In a robot joint's brake, a hardened steel pin 7.95 mm across and 12.5 long slides 4 mm up into the path of a wheel. This part guides it in a cast aluminium wall. Heights are from the deck, the top of the hub on that wall, 6 mm behind the wall's own rear face. The casting has a 10.5 mm bore from -10, where the motor's windings are 1 mm away, to 2, which opens to 13 mm above that. The guide's mouth must end at 4, level with the lowered pin, and the wheel strikes the raised pin at 6 with up to 1.9 kN. The pin is hollow from below, and the 4.2 mm spring inside it needs a floor to stand on, and the pin must not be slowed by trapped air. In the smallest joint a ball bearing's seat lies only 2.2 mm from the bore. It runs dry, and we use 18,000 a year.

The blow lands above the guide, so the pressure peaks at the mouth: 1,900 / (8 × 7.9) × 5.7 = about 170 MPa over the 7.9 mm that hold the raised pin. Cast aluminium would soon be hammered wide by that. Phosphor bronze stands it and runs dry against hard steel. The wider outside spreads the load to about 100 MPa on the casting.

The bush is 14 mm long and turned from bar. Its 10.46 mm body sits 12 mm deep in the casting and is bonded, because a press fit would bulge the bearing seat beside it. A 12.5 mm collar rests on the step at 2 and sets the height.

The 8 mm bore stops 1 mm short of the bottom. That floor carries the spring, and a 2.5 mm hole through it lets the air out.

The model, in CadQuery:

```python
"""Brake pin bush."""

import cadquery as cq

LEAD = 0.5  # lead-in chamfer
EDGE = 0.3  # broken edge
SLIP = 0.02
DECK_HIGH = 10
BRAKE_Z = 3.5
LINING = 1.5
WHEEL_Z = BRAKE_Z + LINING  # the wheel's lower face, 1 above the released pin
PIN = 8
PIN_Z = WHEEL_Z - 1  # the top of the released pin, and the mouth of its guide
GUIDE, GUIDE_COLLAR, GUIDE_Z, GUIDE_FLOOR, GUIDE_VENT = 10.5, 12.5, 2, 1, 2.5
PIN_SPRING_Z = GUIDE_FLOOR - DECK_HIGH


def make_brake_pin_bush():
    """It guides the raised pin over 8 mm, to 2 under the wheel's middle. A blow of 1.9 kN presses the bronze with about 170 MPa, and the casting with about 100."""
    # z = 0 lies on the deck.
    return (
        cq.Workplane("XY", origin=(0, 0, -DECK_HIGH))
        .circle(GUIDE / 2 - SLIP)
        .extrude(DECK_HIGH + GUIDE_Z)
        .faces("<Z").edges().chamfer(LEAD)
        .faces(">Z").workplane()
        .circle(GUIDE_COLLAR / 2)
        .extrude(PIN_Z - GUIDE_Z)
        .faces(">Z").workplane()
        .cboreHole(GUIDE_VENT, PIN, PIN_Z - PIN_SPRING_Z)
        .faces(">Z").edges().chamfer(EDGE)
    )


result = make_brake_pin_bush()
```
